In the dry body of an underwater gripper, this piece joins a gear motor to the parts ahead of it. Take the gearbox's front face as datum. The gearbox has a 12 mm pilot, 2 mm high, and two M2.5 threads, 4 mm deep, on a 17 mm circle; it gives 0.35 N m. The body tube steps from 24 to 26 mm bore at the datum, facing forward. From 15 mm ahead, the gripper's nose and a 17 mm thrust bearing inside it press back on this piece: at 500 m the sea's push comes to about 2.7 kN. The nose has a hole for a 2 mm pin, 4 mm deep and 10.6 mm below the axis, to take the motor's torque. A 9.5 mm hub turns on the axis from 3 to 15 mm; its M3 set screw, 8 mm ahead, goes in from the top after this piece is fitted. Output is 2,400 a year.

It works mainly as a spacer under load. A solid 6061 sleeve, 25.9 mm across and 15 mm long, carries the nose's push straight to the step in the tube. With its 0.4 mm chamfer it bears there on about 42 mm², so 2,700/42 = 64 MPa, well under the alloy's yield.

Turning gives the outside and the stepped bore in one setting, so both are concentric: 12.1 mm for the motor's pilot, then 10.5 mm round the turning hub. It stays dry and needs no coating.

The motor's screws are sunk in 4.8 mm wells that leave a 3 mm floor. A 6 mm screw then enters the gearbox by 3 mm, short of the thread's 4 mm.

The pin's hole is 2.1 mm wide; at 10.6 mm radius the pin takes 0.35/0.0106 = 33 N. A 4 mm hole from the top passes the set screw and its key.

CAD program (FreeCAD, mm):

```python
"""Motor mount. z runs forward and y up; the gearbox's front face lies at z = 191."""

import FreeCAD as App
import Part
from FreeCAD import Vector

CLEAR = {2: 2.4, 2.5: 2.9, 3: 3.4, 4: 4.5, 5: 5.5}
SPIGOT_PLAY = 0.1  # on the diameter, off the spigot
GRIPPER_SEAT = 26
MOTOR_AT = 191
MOUNT_L = 15
MOTOR_PCD = 17
MOUNT_PIN, MOUNT_PIN_AT = (2, 8), (0, -10.6)  # it takes the motor's torque into the nose
SCREW_HUB = 9.5


def sink(d, depth, x, y, z):
    """A hole, down from the given place."""
    return Part.makeCylinder(d / 2, depth, Vector(x, y, z - depth))


def half_section(outside, inside):
    """Half the section of a round piece; outside and inside are (radius, z), both from the same end."""
    points = [Vector(r, 0, z) for r, z in outside + inside[::-1]]
    return Part.Face(Part.makePolygon(points + points[:1]))


BEARING_AT = MOTOR_AT + MOUNT_L
SET_SCREW_AT = MOTOR_AT + 8
SEAT_R = (GRIPPER_SEAT - SPIGOT_PLAY) / 2
MOTOR_SCREWS = (MOTOR_PCD / 2, 0), (-MOTOR_PCD / 2, 0)
MOUNT_FLOOR, MOUNT_WELL, KEY_HOLE = 3, 4.8, 4


def motor_mount_profile():
    hub, top = SCREW_HUB / 2 + 0.5, BEARING_AT
    return ([(SEAT_R - 0.4, MOTOR_AT), (SEAT_R, MOTOR_AT + 0.4), (SEAT_R, top)],
            [(6.05, MOTOR_AT), (6.05, MOTOR_AT + 2.3), (hub, MOTOR_AT + 2.3), (hub, top - 0.5), (hub + 0.5, top)])


mount = half_section(*motor_mount_profile()).revolve(Vector(0, 0, 0), Vector(0, 0, 1), 360)
for x, y in MOTOR_SCREWS:
    mount = mount.cut(sink(CLEAR[2.5], MOUNT_L, x, y, BEARING_AT))
    mount = mount.cut(sink(MOUNT_WELL, MOUNT_L - MOUNT_FLOOR, x, y, BEARING_AT))
# the key reaches the set screw here
mount = mount.cut(Part.makeCylinder(KEY_HOLE / 2, SEAT_R + 1, Vector(0, 0, SET_SCREW_AT), Vector(0, 1, 0)))
mount = mount.cut(sink(MOUNT_PIN[0] + 0.1, MOUNT_PIN[1] / 2 + 0.5, *MOUNT_PIN_AT, BEARING_AT))

result = mount.removeSplitter()
Part.show(result)
```
